- The panel through which a fan coil unit draws 3,700 m³/h of room air. It must stop a 12.5 mm ball.
- Datum: x = 0 at the cabinet's middle, y = 0 at its front face, z = 0 at the floor.
- Panels above and below, flush with it: the lower ends at z = 359.5, the upper starts at z = 1,327.5.
- Side panels: outer faces at x = ±299, starting at y = 26, with 27 mm lips turned inward there. M5 nuts in the outer faces at y = 38, z = 391, 624, 843, 1,062 and 1,295.
- Behind: a sheet at y = 27 with the coil's opening, x = −150 to 257, z = 410 to 1,294. Air should not slip in round the panel's top and bottom.
- Indoors, among the public; 300 a year.

Area and the 12.5 mm ball settle the slots. I punch 306 of them, 73 × 8 mm, in three banks of 6 × 17. They open 0.175 m², so 1.03 m³/s enters at 5.9 m/s. The banks span z = 401 to 1,286, nearly the coil opening's height. Slots to the left of the coil feed it sideways through the 26 mm space behind the panel.

One slot tool in a turret punch makes them all. The webs are 7 and 7.4 mm, wide enough to keep 1 mm DC01 steel flat enough to fold and powder coat.

The panel is 600.6 × 966 mm, which leaves 1 mm seams. Its side flanges are 47 mm deep and lap the cabinet's sides by 21 mm, with ten 6 mm screw holes. The top and bottom flanges reach back 24.5 mm, just clear of the sides' lips, and close most of the way round the slots. Alone, they would leave a 2.5 mm slit to the sheet behind, where air would slip in. So I ask the designer of that sheet for two strips of soft foam on it, 5 mm thick and 10 mm wide, at z = 356 to 366 and 1,321 to 1,331. They run the panel's whole width, across the sides' lips and over any rivet heads. The flanges' edges squeeze them to 2.5 mm, and to 1.5 mm on the lips, which closes the slit.

CAD program (CadQuery, mm):

```python
"""Intake front, face down: the origin is the middle of its outer face, 843.5 mm above the floor; y points up the cabinet and z into it."""

import cadquery as cq

W = 600
T, R, FIT = 1, 1, 0.3  # sheet, inside bend radius, and play a side where a cover laps over
SEAMS, SEAM_GAP = (360, 1327), 1
FRONT_DEEP, FRONT_SCREW_Y = 47, 38
FRONT_LIP = 24.5  # depth of the top and bottom flanges, which stop short of the sides' lips and press into foam there
FRONT_SCREW_Z = (391, 624, 843, 1062, 1295)
SLOT, SLOT_PITCH, SLOT_COUNT, BANK_PITCH, BANKS = (73, 8), (80, 15.4), (6, 17), 315, 3
SCREW_HOLE = 6


def mid(span):
    return (span[0] + span[1]) / 2


def length(span):
    return span[1] - span[0]


def channel(across, along, high):
    """Sheet on z = 0 that runs along y, with a flange bent up at either side."""
    centered = (True, True, False)
    inside = (
        cq.Workplane("XY", origin=(0, 0, T))
        .box(across - 2 * T, along, high, centered=centered)
        .edges("|Y and <Z")
        .fillet(R)
    )
    return (
        cq.Workplane("XY")
        .box(across, along, high, centered=centered)
        .edges("|Y and <Z")
        .fillet(R + T)
        .cut(inside)
    )


def pan(w, h, sides, ends):
    """A sheet of w x h outside, on z = 0, with flanges at its sides (x) and ends (y) and open corners."""
    flat_w, flat_h = w - 2 * (R + T), h - 2 * (R + T)
    end_flanges = channel(h, flat_w, ends).rotate((0, 0, 0), (0, 0, 1), 90)
    return channel(w, flat_h, sides).union(end_flanges)


front = pan(W + 2 * FIT, length(SEAMS) - SEAM_GAP, FRONT_DEEP, FRONT_LIP)

screw_holes = (
    cq.Workplane("YZ")
    .pushPoints([(z - mid(SEAMS), FRONT_SCREW_Y) for z in FRONT_SCREW_Z])
    .circle(SCREW_HOLE / 2)
    .extrude(W, both=True)
)
front = front.cut(screw_holes)

for bank in range(BANKS):
    y = (bank - (BANKS - 1) / 2) * BANK_PITCH
    slots = (
        cq.Workplane("XY", origin=(0, y, 0))
        .rarray(*SLOT_PITCH, *SLOT_COUNT)
        .slot2D(*SLOT)
        .extrude(T)
    )
    front = front.cut(slots)

result = front
```
